- Carries a fan motor below and a signal beacon above, inside a machine's head. Everything is placed from the fan's upright axis.
- Stands on four posts, M6, on a 230 mm circle at 45, 135, 225 and 315 degrees.
- Motor: hangs underneath, flange 70 mm, four M4 screws on a 58 mm circle at 0, 90, 180 and 270 degrees. Its 4.5 mm lead leaves upwards at the centre.
- Beacon: four posts with M4 studs, 6 mm long, on an 80 mm circle at 45 degrees to the motor's screws. The head's 3 mm ABS shell is clamped between these posts and the beacon.
- Two leads rise past this part 107 mm from the axis, at 112 degrees.
- Load: fan 1 kg at 3,000 rpm, 0.4 N m peak; beacon 0.25 kg.
- Peroxide vapour. 100 a year.

A full disc out to the posts would stand in the way of the rising leads. A cross leaves them an open quarter, so I join a 110 mm hub to four 30 mm arms that end round the posts' screws.

Strength is no issue: an arm carries about 3 N over 60 mm, some 4 MPa in 3 mm sheet. Stiffness is closer. With a free arm length of 60 to 80 mm, the four arms give about 110 to 260 N/mm, so 1.25 kg bounces at roughly 47 to 73 Hz. The fan turns at 50 Hz. The beacon's posts add some support, but the run-up has to be tested.

The plate is 5052, laser cut flat. It has 6.6 mm holes for the posts, 4.5 mm for the motor, a 16 mm centre hole for the lead, and 5.4 mm holes for pressed-in nuts that take the beacon's studs.

CAD program (build123d, mm):

```python
"""Motor plate."""

from build123d import *

SHEET = 2
PLATE = 3
CLEAR = {3: 3.4, 4: 4.5, 5: 5.5, 6: 6.6, 8: 9}
CLINCH_HOLE = {3: 4.2, 4: 5.4, 5: 6.4}
SHELL_T = 3
NECK_Y = 20
HEAD_Z = 1300
HEAD_TURN = 13
OUTLETS = 8
BOWL_H = 112
FAN_LEG = 40
FAN_POST = 80
FAN_POST_R = 115
BOWL_Z = HEAD_Z - BOWL_H + SHELL_T
FAN_DECK_Z = BOWL_Z + SHEET + FAN_LEG
MOTOR_PLATE_Z = FAN_DECK_Z + SHEET + FAN_POST
MOTOR_PLATE_HUB, MOTOR_PLATE_ARM, MOTOR_PCD, LEAD_HOLE = 110, 30, 58, 16
BEACON_POST_R = 40
UNDER = (Align.CENTER, Align.CENTER, Align.MAX)


def round_about(radius, angles, z=0):
    return [Rot(0, 0, a) * Pos(radius, 0, z) for a in angles]


def behind(places, grip):
    """These places, moved back by grip and turned over."""
    return [place * Pos(0, 0, -grip) * Rot(180, 0, 0) for place in places]


def pierce(places, d, origin=Location(), depth=8):
    """Holes at these places of the product, in the piece that stands at origin."""
    with Locations([origin.inverse() * place * Pos(0, 0, 1) for place in places]):
        Cylinder(d / 2, depth + 1, align=UNDER, mode=Mode.SUBTRACT)


def core(z):
    """On the fan's axis, at height z in the machine; x points to the brief's 0 degrees."""
    return Pos(0, NECK_Y, z) * Rot(0, 0, HEAD_TURN - 180 / OUTLETS)


QUARTERS, DIAGONALS = (0, 90, 180, 270), (45, 135, 225, 315)
FAN_POSTS = [core(FAN_DECK_Z + SHEET) * place for place in round_about(FAN_POST_R, DIAGONALS)]
FAN_POST_SCREWS = behind(FAN_POSTS, SHEET) + [place * Pos(0, 0, FAN_POST + PLATE) for place in FAN_POSTS]
MOTOR_SCREWS = [core(MOTOR_PLATE_Z + PLATE) * place for place in round_about(MOTOR_PCD / 2, QUARTERS)]
BEACON_POSTS = [core(MOTOR_PLATE_Z + PLATE) * place for place in round_about(BEACON_POST_R, DIAGONALS)]

with BuildPart() as plate:
    with BuildSketch():
        Circle(MOTOR_PLATE_HUB / 2)
        for angle in DIAGONALS[:2]:
            SlotCenterToCenter(2 * FAN_POST_R, MOTOR_PLATE_ARM, rotation=angle)
        Circle(LEAD_HOLE / 2, mode=Mode.SUBTRACT)
    extrude(amount=PLATE)
    pierce(FAN_POST_SCREWS, CLEAR[6], core(MOTOR_PLATE_Z))
    pierce(MOTOR_SCREWS, CLEAR[4], core(MOTOR_PLATE_Z))
    pierce(BEACON_POSTS, CLINCH_HOLE[4], core(MOTOR_PLATE_Z))

result = plate.part
```
